Job: hold down one end of a thin steel sealing strip on a linear axis, flat across its full width, so that dust can't creep under it. There is one at each end of the axis.

- The strip is 101 mm wide and 0.1 mm thick, with holes for two M3 screws 36 mm either side of its middle.
- The seat under it is 12 mm long, measured along the axis. The screws are never nearer than 5 mm to its edges.
- At the motor end the seat carries the strip's full width. At the idle end it is 86 mm wide, and the strip's outer 7.5 mm each side lie over the plastic end cap, whose top slopes away to 0.2 mm below the seat.
- If the carriage overruns, the rim of its cover passes 1.4 mm above the strip. The cover has notches for the screw heads only.
- It is in plain view, in dry dust, and is taken off whenever the strip is changed.
- 1,200 a year.

The cover's rim leaves 1.4 mm above the strip, so this has to be a flat plate. Stainless sheet of 0.91 mm leaves about 0.5 mm for the rim to pass, and it needs no coating to stay clean in view. The laser cuts outline and holes in one go, and nothing is bent.

It is 101 mm long, the full width of the strip, so the strip can't lift at its sides. Its 9 mm width reaches 4.5 mm either side of the screws and so doesn't stick out past the seat at either end of the axis. The two holes are 3.4 mm, for M3 with some play. Corners are rounded to 1 mm, since fingers handle it at every strip change.

At the idle end it doesn't seal the full width by itself. Its last 7.5 mm each side keep the strip from lifting, but have nothing firm to press it on, and alone they would leave a gap of up to 0.2 mm under the strip where fine dust can creep in. So stiff silicone grease goes on the end cap's top and into the seam beside the seat before the strip is clamped, and fills both. The seat itself stays dry, so that the clamp grips the strip. The grease is wiped off and renewed at every strip change.

The part in CadQuery (millimetres):

```python
"""X strip clamp: x runs across the strip, y along the axis, and z = 0 lies on the strip."""

import cadquery as cq

CLAMP_W, CLAMP_T = 9, 0.91
STRIP = 101
SCREW_W = 36                    # the screws of the strip clamps
CLEARANCE = {3: 3.4, 4: 4.5, 5: 5.5, 6: 6.6, 8: 9}

# At the idle end, silicone grease on the end cap seals under the strip's outer 7.5 mm each side, where the clamp has no seat to press on.
result = (
    cq.Workplane("XY")
    .box(STRIP, CLAMP_W, CLAMP_T, centered=(True, True, False))
    .edges("|Z")
    .fillet(1)
    .pushPoints([(-SCREW_W, 0), (SCREW_W, 0)])
    .circle(CLEARANCE[3] / 2)
    .cutThruAll()
)
```
